The upper body of a three-pole, 70 A, 240 V contactor insulates the poles and guides their carrier over 8.5 mm. Datum: the contactor's axis and underside. The base meets it at z 36.5, with 7.9 sockets at x -2.5, y ±37.5, down to z 48; 3.5 x 13 tapping screws come up through the sockets' floors to z 58.5 and hold the two together. The coil's bobbin, 44 wide, has its top at z 36.5 and is held down from above; the coil's M3 screws, at x -26, y ±37.5, are reached from the front. The carrier's columns, 11 thick, stand at x -11, 6 and 23 (up to 13.7 wide) and -26 (7.4); its foot stops against a floor at z 66. Contact strips 11 wide lie at z 68.5, with M3 screws at y ±21 and M5 terminals at ±31, whose 9.5 heads and 11 washers sit below and are turned from behind. Auxiliary contacts have M3 screws at y ±24.5. Arc cages 13.7 wide stand on z 73. A snap-on cover closes at z 93; its two hooks, 9 wide, stand at x ±31.5, y 0, and catch at z 82.6. An interlock's spigot, 9.8 x 11.8, enters a side at z 56.6; a board holder's two 7 wide clips enter the left side at z 36.5, y ±18. Yearly need: 40,000.

Arcs and warm copper call for a flame-retardant, stiff insulator: PBT with 30 % glass, injection moulded.

Each main pole gets a chamber 14 wide. At 17 pitch this leaves barriers of 3 at the floor, and draft thins them to about 2.6 at the top. Fins beyond the cover lengthen the path from terminal to terminal.

Ribs on the chamber walls leave 11.3 for the 11 thick columns, so the carrier is guided along its whole stroke.

The terminal screws drop into wells 11.4 wide before the strips go on. A 1.5 floor keeps them captive, and a 4.5 square opening lets a hex key through from behind. M3 screws go into brass inserts.

Two posts, which taper from 8 across to 7.7, reach down into the base's sockets. The mould parts under the wide deck. One slide on each side forms two windows, for the interlock and for a cover hook. Both sides have these windows, so one housing serves either position.

The part in build123d (millimetres):

```python
"""Housing."""

from math import asin, atan2, cos, hypot
from build123d import *

DRAFT = 0.5
WALL = 2.5
SPACING = 85  # between the axes of two neighbouring contactors
BODY_W, BODY_L, DECK_L, TOP_Z = 67, 58, 87, 93
POLE_XS, POLE_W, TERMINAL_Y = (-11, 6, 23), 14, 31
BARRIER_XS, SIDE_X = [(a + b) / 2 for a, b in zip(POLE_XS, POLE_XS[1:])], POLE_XS[2] + POLE_W / 2
AUX_X = -26
AUX_W = 8
AUX_SCREW_Y = 24.5
AUX_BARRIER_X = (AUX_X + AUX_W / 2 + POLE_XS[0] - POLE_W / 2) / 2
COVER_L = 43
CROWN_Z = 100
WEB = (2.4, 3)
WEB_Z = 97
PLAY, SLIP = 0.3, 0.2
SPLIT_Z = 36.5
FLOOR_Z = 66
DECK_Z = FLOOR_Z + WALL
POSTS = [(-2.5, 37.5), (-2.5, -37.5)]
POST_D = 8
POST_Z = 48
PILOT_D = 2.9
INSERT_L = 4
HOOK_W = 9
HOOK_X = 31.5
HOOK_Z = 82
BARB = 0.7
HOOK_WINDOW = (HOOK_W + 2 * PLAY, 4)
HOOK_WINDOW_Z = HOOK_Z + BARB - 0.1 - HOOK_WINDOW[1] / 2
FREE = 2.3
FOOT_Z = 62
HOLD, HOLD_X = (15, 2), 24.5  # ribs that keep bobbin and core down, and guide the carrier's foot
STRIP_W = 11
STRIP_SCREW_Y = 21
CARRIER_T = 11
WAY_Y, WAY_TO, WAY_W = (CARRIER_T + PLAY) / 2, 9.5, 11.8  # ribs that guide each column of the carrier
CAGE_Y = 16.8
CAGE_Z = 73
WELL_D = 11.4
WELL_Z = 64.2
BOSS_Z = 62.7
KEYHOLE = (4.5, 4.5)
KEYHOLE_Y = (BODY_L + KEYHOLE[1]) / 2
PORT = (10, 12)
ROCKER_ARM = 12.5
ROCKER_DROP = 26
NOSE_R = 1.5
NOSE_REACH, NOSE_ANGLE = hypot(ROCKER_ARM, ROCKER_DROP), atan2(ROCKER_ARM, ROCKER_DROP)
SWING = NOSE_ANGLE - asin((SPACING / 2 - SIDE_X + PLAY - NOSE_R) / NOSE_REACH)  # until one nose lies on the side of a carrier
ROCKER_Z = round(FOOT_Z - FREE - NOSE_R + NOSE_REACH * cos(NOSE_ANGLE + SWING), 1)
PORT_Z = ROCKER_Z - ROCKER_DROP - 1
CLIP_W = 7
CLIP_X = 18
KEEPER_H = 5
O = [(0, 0)]


def both_ends(xs, y):
    return [(x, s * y) for x in xs for s in (-1, 1)]


def pad(spots, size, start, end, draft=0, r=0, on=Plane.XY, mode=Mode.ADD):
    """Sketches a circle (one size) or a rectangle (two sizes) at each spot, and extrudes it from start to end."""
    with BuildSketch(on.offset(start), mode=Mode.PRIVATE) as outline, Locations(*spots):
        if not isinstance(size, tuple):
            Circle(size / 2)
        elif r:
            RectangleRounded(*size, r)
        else:
            Rectangle(*size)
    extrude(outline.sketch, end - start, taper=draft, mode=mode)


def cut(*sizes, **options):
    pad(*sizes, mode=Mode.SUBTRACT, **options)


terminals, aux_terminals = both_ends(POLE_XS, TERMINAL_Y), both_ends([AUX_X], AUX_SCREW_Y)
walls = [x + s * POLE_W / 2 for x in POLE_XS for s in (-1, 1)]
with BuildPart() as housing:
    pad(O, (BODY_W, BODY_L), FLOOR_Z, SPLIT_Z, DRAFT, r=2)
    pad(O, (BODY_W, DECK_L), FLOOR_Z, TOP_Z, DRAFT, r=1)
    cut(O, (BODY_W - 2 * WALL, BODY_L - 2 * WALL), SPLIT_Z, FLOOR_Z, DRAFT, r=1)
    for xs, width in ((POLE_XS, POLE_W), ([AUX_X], AUX_W)):  # a chamber for each pole
        cut([(x, 0) for x in xs], (width, DECK_L + 2), DECK_Z, TOP_Z, -DRAFT)
        cut([(x, 0) for x in xs], (width, 2 * WAY_Y), FLOOR_Z, DECK_Z)
    # Rails and ribs guide the carrier over its whole stroke
    pad([(POLE_XS[1] + s * (POLE_W + 1) / 2, 0) for s in (-1, 1)], (1, 2), DECK_Z, TOP_Z)
    pad(both_ends(walls, (WAY_Y + WAY_TO) / 2), (POLE_W - WAY_W, WAY_TO - WAY_Y), DECK_Z, TOP_Z, DRAFT)
    pad(both_ends([-HOLD_X, HOLD_X], WAY_Y + HOLD[1] / 2), HOLD, FLOOR_Z, SPLIT_Z, DRAFT)
    pad([(x, 0) for x in (*BARRIER_XS, AUX_BARRIER_X)], WEB, TOP_Z, WEB_Z, DRAFT)
    # Ledges locate the fixed contacts and carry the arc cages; fins lengthen the way from lug to lug
    pad(both_ends(walls, (WAY_Y + 1 + CAGE_Y) / 2), (POLE_W - STRIP_W - PLAY, CAGE_Y - WAY_Y - 1), DECK_Z, CAGE_Z, DRAFT)
    pad(both_ends(BARRIER_XS, (DECK_L + COVER_L) / 4), (WALL, (DECK_L - COVER_L - 1) / 2), TOP_Z, CROWN_Z, DRAFT)
    cut(both_ends([AUX_X], DECK_L / 2), (AUX_W, DECK_L - BODY_L - 2), FLOOR_Z, DECK_Z)  # way to the coil screws
    # A well keeps each lug's screw captive, and a hex key reaches it from behind
    pad(terminals, POLE_W, FLOOR_Z, BOSS_Z, DRAFT)
    pad(both_ends(POLE_XS, STRIP_SCREW_Y), 8, FLOOR_Z, BOSS_Z, DRAFT)
    cut(terminals, WELL_D, WELL_Z, DECK_Z, -DRAFT)
    cut(both_ends(POLE_XS, KEYHOLE_Y), KEYHOLE, BOSS_Z, WELL_Z)
    pad(aux_terminals, (11, 8), FLOOR_Z, BOSS_Z, DRAFT)
    cut(aux_terminals + both_ends(POLE_XS, STRIP_SCREW_Y), 4, DECK_Z, DECK_Z - INSERT_L - 0.5, DRAFT)
    pad(POSTS, POST_D, FLOOR_Z, POST_Z, DRAFT)
    cut(POSTS, PILOT_D, POST_Z, FLOOR_Z, DRAFT)
    # Side windows for the interlock and the board holder; the cover's hooks lie in grooves outside the chambers
    cut([(-BODY_W / 2, 0), (BODY_W / 2, 0)], (BODY_W - 2 * HOOK_X + SLIP, HOOK_W + 1), HOOK_Z, TOP_Z, -DRAFT)
    for s in (-1, 1):
        for z, size in ((PORT_Z, PORT), (HOOK_WINDOW_Z, HOOK_WINDOW)):
            cut([(0, z)], size, s * SIDE_X, s * BODY_W / 2, -DRAFT, on=Plane.YZ)
    cut(both_ends([-BODY_W / 2], CLIP_X), (3 * WALL, CLIP_W + PLAY), SPLIT_Z, SPLIT_Z + KEEPER_H, DRAFT)

result = housing.part
```
